Small fittings ride in a van on an open steel shelf, in four containers side by side. Design the container: 6,000 a year, 5 kg of screws and elbows in each.

Datum: the shelf's upper face and the inner face of the lip along its front. The lip is 27 high. The back wall is 356 behind it, and the ceiling is 204 up. Four containers share a width of 956. Four screw heads, 13.6 across and 3.3 high, stand on the shelf 18 to either side of its middle, 39 and 315 behind the lip.

The user looks in and takes single pieces without moving the container. For filling he lifts it over the lip and draws it out. The lip is all that holds it when the van corners at 1 g, about 54 N with its own weight. It must stand flat on the shelf without rocking. He wants to mark the contents on the front. Expect damp and knocks.

At 6,000 a year an injection mould pays, and PP is light, tough and does not rust. The wall is 2.4 mm, with 1.5 degrees of draft on the tub.

The bin is 207 wide, 340 long and 162 high. Lifted over the 27 mm lip it reaches 189, which leaves 15 mm under the ceiling. The front is only 81 mm high, with cheeks sloping up to the sides, so a hand gets in. A turned-down rim stiffens the edge and gives a grip, except along the middle 158 mm of the front. There the label's recess cuts the rim away and thins the wall to 1.7 mm at the top.

The nose slopes and could ride up on the lip. Two upright toes beneath it, 36 mm high, meet the lip squarely instead. Each takes 27 N. A frame on the front holds a stick-on label.

The gate sits under the floor, in a dimple 20 mm across and 1 mm deep, so its stub cannot make the bin rock. Set down on a screw head, it would rock. The floor is 182 wide, so the two inner bins, with their middles 124 from the shelf's, clear the heads by 8 mm. But nothing keeps them there: four bins fill only 828 of the 956, so braking or a hasty hand can put one on a head. As drawn, the bin is not sure to stand flat. The floor must step up 5 mm ahead of 60 and behind 285, measured from the rim's front, and the toes must end 5 mm up. With the bin's play between lip and back wall, the heads come no nearer to its middle than 54 and 292, so they then pass beneath it wherever it stands. The toes still meet the lip from 5 to 27 mm up. There are no undercuts: the mould parts along the rim's lower edge and, at the front, round the label's recess.

The model, in CadQuery:

```python
"""Bin. In its place, z = 0 is the shelf's upper face, and y = 0 is the rim's front, 1 mm behind the lip's inner face."""

from math import radians, tan
import cadquery as cq

T = 1  # small offsets of the label's frame and recess
DRAFT = 1.5
BIN_W = 207
BIN_H = 162
BIN_FRONT_H = 81
BIN_L, BIN_WALL, BIN_R, BIN_FOOT_Y = 340, 2.4, 6, 42
BIN_RIM_W, BIN_RIM_H, BIN_MOUTH_Y, BIN_SLOPE = 8.5, 6, 8, 60
LABEL_W, LABEL_Z, LABEL_RIB = 166, 36, 3
TOE_PITCH = 156
GATE_Y, DIMPLE_D, DIMPLE_FLAT, DIMPLE_H = BIN_L / 2, 20, 12, 1  # a dimple in the bin's floor keeps the gate's stub off the shelf
SIDES = (-1, 1)


def bin_below(drop):
    """All that lies so far under the bin's top edge: low front, sloping cheeks, high sides."""
    y, run = BIN_MOUTH_Y + drop * tan(radians(BIN_SLOPE / 2)), (BIN_H - BIN_FRONT_H) / tan(radians(BIN_SLOPE))
    return (
        cq.Workplane("YZ")
        .polyline([
            (-BIN_L, -BIN_H),
            (2 * BIN_L, -BIN_H),
            (2 * BIN_L, BIN_H - drop),
            (y + run, BIN_H - drop),
            (y, BIN_FRONT_H - drop),
            (-BIN_L, BIN_FRONT_H - drop),
        ])
        .close()
        .extrude(BIN_W, both=True)
    )


def bin_tub(wall):
    """The bin's outside, or its inside if a wall is taken off."""
    inset = BIN_RIM_W + wall
    front = BIN_RIM_W - (BIN_H - LABEL_Z) * tan(radians(DRAFT))
    nose = cq.Plane(origin=(0, BIN_FOOT_Y, 0), xDir=(1, 0, 0), normal=(0, LABEL_Z, BIN_FOOT_Y - BIN_RIM_W))
    under_nose = cq.Workplane(nose).workplane(offset=wall).rect(2 * BIN_W, 2 * BIN_L).extrude(-BIN_L)
    dimple = cq.Solid.makeCone(DIMPLE_D / 2, DIMPLE_FLAT / 2, DIMPLE_H, pnt=cq.Vector(0, GATE_Y, wall))
    return (
        cq.Workplane("XY", origin=(0, 0, BIN_H))
        .moveTo(0, front + wall)
        .rect(BIN_W - 2 * inset, BIN_L - inset - front - wall, centered=(True, False))
        .extrude(wall - BIN_H, taper=DRAFT)
        .cut(under_nose)
        .edges("not >Z")
        .fillet(BIN_R - wall)
        .cut(dimple)
    )


def bin_skirt(wall):
    outline = cq.Sketch().rect(BIN_W - 2 * wall, BIN_L - 2 * wall).vertices().fillet(BIN_R - wall)
    return (
        cq.Workplane("XY", origin=(0, BIN_L / 2, BIN_FRONT_H - BIN_RIM_H))
        .placeSketch(outline)
        .extrude(BIN_H - BIN_FRONT_H + BIN_RIM_H, taper=DRAFT / 2)
        .intersect(bin_below(wall))
    )


def bin_label_pocket():
    height = BIN_FRONT_H - LABEL_Z
    flare = 2 * height * tan(radians(DRAFT / 2))
    return (
        cq.Workplane("XY", origin=(0, 0, LABEL_Z + LABEL_RIB + height))
        .rect(LABEL_W - 3 * LABEL_RIB + flare, 2 * (BIN_RIM_W - T) + flare)
        .extrude(-height, taper=DRAFT / 2)
    )


# frame for a stick-on label
label_frame = (
    cq.Workplane("XY", origin=(0, 0, BIN_FRONT_H - T))
    .moveTo(0, T)
    .rect(LABEL_W, BIN_RIM_W + T, centered=(True, False))
    .extrude(LABEL_Z + T - BIN_FRONT_H, taper=DRAFT / 2)
)

# two square toes under the sloping nose meet the shelf's lip
toes = (
    cq.Workplane("XY", origin=(0, 0, LABEL_Z))
    .pushPoints([(s * TOE_PITCH / 2, BIN_RIM_W) for s in SIDES])
    .rect(BIN_WALL, BIN_FOOT_Y, centered=(True, False))
    .extrude(-LABEL_Z, taper=DRAFT / 2)
)

tub = (
    bin_skirt(0)
    .cut(bin_skirt(BIN_WALL))
    .cut(bin_below(BIN_RIM_H))  # a turned-down rim
    .union(bin_tub(0).intersect(bin_below(0)))
    .union(label_frame)
    .union(toes)
    .cut(bin_tub(BIN_WALL))
    .cut(bin_label_pocket())
)

result = tub
```
